A robot vacuum senses furniture with a bumper round its front half. This part closes the bumper from below and keeps it on the chassis, while both slide 3 mm to the rear. Datum: ground under the robot's centre, z up, front −y.

- Bumper: outer radius 122.5 mm, lower edge at z 29.5; its ends close the flank behind y = 4
- Six bumper bosses end at z 24.4, radius 116.3, at −12, −42, −72, −108, −138 and −168° from +x; pilots for 2.2 mm screws
- Chassis edge between the two: z 22.3 to 24.3, radius 117, locally 118.5 at the outermost bosses
- In that edge, at each boss, a notch of Ø10 whose centre lies 1.5 mm further back
- Lowest point no lower than z 18
- Hits by a 2 kg robot at 0.3 m/s
- 300,000 a year

The rim must hold the bumper down without pinching the chassis edge. I give it an L section in moulded ABS: a 2 mm flange under the edge and a wall of about 1.9 mm that carries on the bumper's outside.

Six pegs, 6.8 mm across and 2.4 mm high, pass through the notches and meet the bumper's bosses. The screws clamp peg to boss, so the 2 mm edge keeps 0.4 mm of float. In a 10 mm notch the peg can move just over 3 mm, so the pegs also stop the bumper when it is pushed in. The two outermost, where the chassis edge reaches further out, keep it from sliding off forward.

The wall's inside lies at radius 120.4, which leaves 3.4 mm to the chassis in front, more than the stroke. The screw heads sink into 2 mm counterbores and cannot catch on a rug. The outer lower edge is bevelled, and the rim ends at y = 3.7, just short of the bumper's ends.

The model, in CadQuery:

```python
"""Bumper rim."""

import math
import cadquery as cq

WALL = 2.0
SMALL_CLEAR = 2.5
BODY_R = 122.5
SKIRT_Z = 20
SEAM_Z = 29.5
BUMPER_END = 7
LEDGE_Z = 22.3
SEAT_Z = LEDGE_Z + WALL
BUMPER_PEG = 6.8
BUMPER_BOSS_R = 116.3
BUMPER_ANGLES = (-168, -138, -108, -72, -42, -12)


def polar(r, degrees):
    return r * math.cos(math.radians(degrees)), r * math.sin(math.radians(degrees))


def discs(d, spots, z0, z1):
    """Upright cylinders of diameter d from z0 to z1."""
    return cq.Workplane("XY", origin=(0, 0, z0)).pushPoints(spots).circle(d / 2).extrude(z1 - z0)


BUMPER_BOSSES = [polar(BUMPER_BOSS_R, a) for a in BUMPER_ANGLES]

top = SEAM_Z - 0.2
inner_corner = (BODY_R - WALL - 0.1, SKIRT_Z + WALL)
points = [
    (111, SKIRT_Z),
    (BODY_R - 1.1, SKIRT_Z),
    (BODY_R - 0.2, SKIRT_Z + 2),
    (BODY_R, top - 0.6),
    (BODY_R - 0.5, top),
    (BODY_R - WALL + 0.1, top),
    inner_corner,
    (111, SKIRT_Z + WALL),
]
profile = (
    cq.Sketch()
    .polygon(points + points[:1])
    .vertices(cq.selectors.NearestToPointSelector((*inner_corner, 0)))
    .fillet(0.8)
    .reset()
)
ring = cq.Workplane("XZ").placeSketch(profile).revolve(360, (0, 0, 0), (0, 1, 0))

y0, y1 = -140, BUMPER_END - 3.3
front = (
    cq.Workplane("YZ", origin=(-130, 0, 0))
    .center((y0 + y1) / 2, (top + 0.1) / 2)
    .rect(y1 - y0, top + 0.1)
    .extrude(260)
    .edges("|X")
    .fillet(1.8)
)

result = (
    ring.intersect(front)
    .union(discs(BUMPER_PEG, BUMPER_BOSSES, SKIRT_Z + WALL, SEAT_Z + 0.1))
    .cut(discs(4.6, BUMPER_BOSSES, SKIRT_Z, SKIRT_Z + WALL))
    .cut(discs(SMALL_CLEAR, BUMPER_BOSSES, SKIRT_Z, SEAM_Z))
)
```
